Design the transverse plate that joins the frame members of a small indoor bicycle robot and anchors its rider's ankles. It occupies x 52.3 to 56.3 mm behind the front axle; with y to the right of centre and z above the floor, it meets a side plate at y 11 to 15 with mortises at z 21 to 28 and 40 to 52, a seat upright at y -2 to 2 slotted from below up to z 58, a stand plate at y -22.5 to -18.5 with a slot at z 28 to 32, and a footrest at z 32 to 36 whose left pad passes through from y -15 outward, all 4 mm thick. The deck's underside is at z 71.4 here, the ankles are at y ±25.7, z 46.8 and are held by 2.5 mm cable ties, and the stand presses up with 0.2 N at y -38. The run is 200 a year.

Four plates meet this one at right angles, so I make it the piece the others key into: 4 mm plywood, laser-cut, with every joint in its outline.

Two tabs enter the side plate. The upper one continues to y 20, past the side plate, and so reaches the right ankle. The seat upright drops into a 4.2 mm slot from the top edge down to z 58. That edge stops at z 71.3, just under the deck.

On the left, a notch open to the outside lets the footrest's pad through. Below it a 4 mm tab lies in the stand plate and carries the push of the stand.

The ankle ties pass through 3 x 4 mm holes centred at y ±16.5, z 45.2, which leaves 2 mm of wood outside each. The right-hand tabs and the mouth of the top slot have 0.5 mm lead-ins, since the joints are pushed together by hand and then glued.

The model, in build123d:

```python
"""Cross plate, drawn lying: x is the bicycle's y, y is its z, and z runs rearward from the plate's front face at 52.3 mm."""

from build123d import *

PLY = 4  # set to the measured sheet: every slot follows it
PLAY = 0.1  # a side, in every slot and mortise
LEAD_IN = 0.5  # on the mouths of slots and the ends of tabs
EAR_HIGH = 19.5
HORN_FACE = 32.5
MAIN_RIGHT = PLY / 2 + HORN_FACE - EAR_HIGH  # the side plate's right face: the drive servo screwed to it then holds the rear wheel in the middle plane
MAIN_LEFT = MAIN_RIGHT - PLY
CROSS_LOW = 21
CROSS_TOP = 71.3
CROSS_HALF = 20
CROSS_JOINT_Z = 58
LOW_TAB, HIGH_TAB = (CROSS_LOW, 28), (40, 52)
REST_LOW = 32
REST_TOP = REST_LOW + PLY
STAND_LEFT = -22.5
TIE_HOLE = (4, 3)
ANKLE_TIE_Z, ANKLE_TIE_Y = 45.2, 18


def patch(x0, x1, y0, y1, mode=Mode.SUBTRACT):
    """A rectangle between limits in the open sketch."""
    with Locations(((x0 + x1) / 2, (y0 + y1) / 2)):
        Rectangle(abs(x1 - x0), abs(y1 - y0), mode=mode)


def lead_in(plate, *corners):
    """Chamfers the corners of the open plate that lie nearest to these points."""
    edges = plate.edges().filter_by(Axis.Z)
    chamfer([edges.sort_by_distance((x, y, PLY / 2))[0] for x, y in corners], LEAD_IN)


def outline(corners):
    """A face in the open sketch through corners (x, y), or (x, y, radius) where they are rounded."""
    with BuildSketch() as face:
        with BuildLine():
            Polyline(*[c[:2] for c in corners], close=True)
        make_face()
        for x, y, r in (c for c in corners if len(c) == 3):
            fillet(face.vertices().sort_by_distance((x, y, 0))[0], r)
    add(face.sketch)


inner = STAND_LEFT + PLY
with BuildPart() as part:
    with BuildSketch():
        outline([(inner, CROSS_LOW), (MAIN_LEFT, CROSS_LOW), (MAIN_LEFT, CROSS_TOP), (-6, CROSS_TOP), (-6, 69), (-CROSS_HALF, 55), (-CROSS_HALF, REST_TOP),
                 (inner, REST_TOP)])
        patch(MAIN_LEFT, MAIN_RIGHT, *LOW_TAB, Mode.ADD)
        patch(MAIN_LEFT, CROSS_HALF, *HIGH_TAB, Mode.ADD)  # reaches the right ankle
        patch(STAND_LEFT, inner, REST_LOW - PLY, REST_LOW, Mode.ADD)  # lies in the stand plate
        patch(-CROSS_HALF, -MAIN_RIGHT, REST_LOW, REST_TOP + PLAY)
        patch(-PLY / 2 - PLAY, PLY / 2 + PLAY, CROSS_JOINT_Z, CROSS_TOP)
        with Locations(*[(side * (ANKLE_TIE_Y - TIE_HOLE[1] / 2), ANKLE_TIE_Z) for side in (-1, 1)]):
            Rectangle(*TIE_HOLE, rotation=90, mode=Mode.SUBTRACT)
    extrude(amount=PLY)
    lead_in(part, *[(MAIN_RIGHT, z) for z in LOW_TAB], *[(CROSS_HALF, z) for z in HIGH_TAB], (-PLY / 2, CROSS_TOP), (PLY / 2, CROSS_TOP))

result = part.part
```
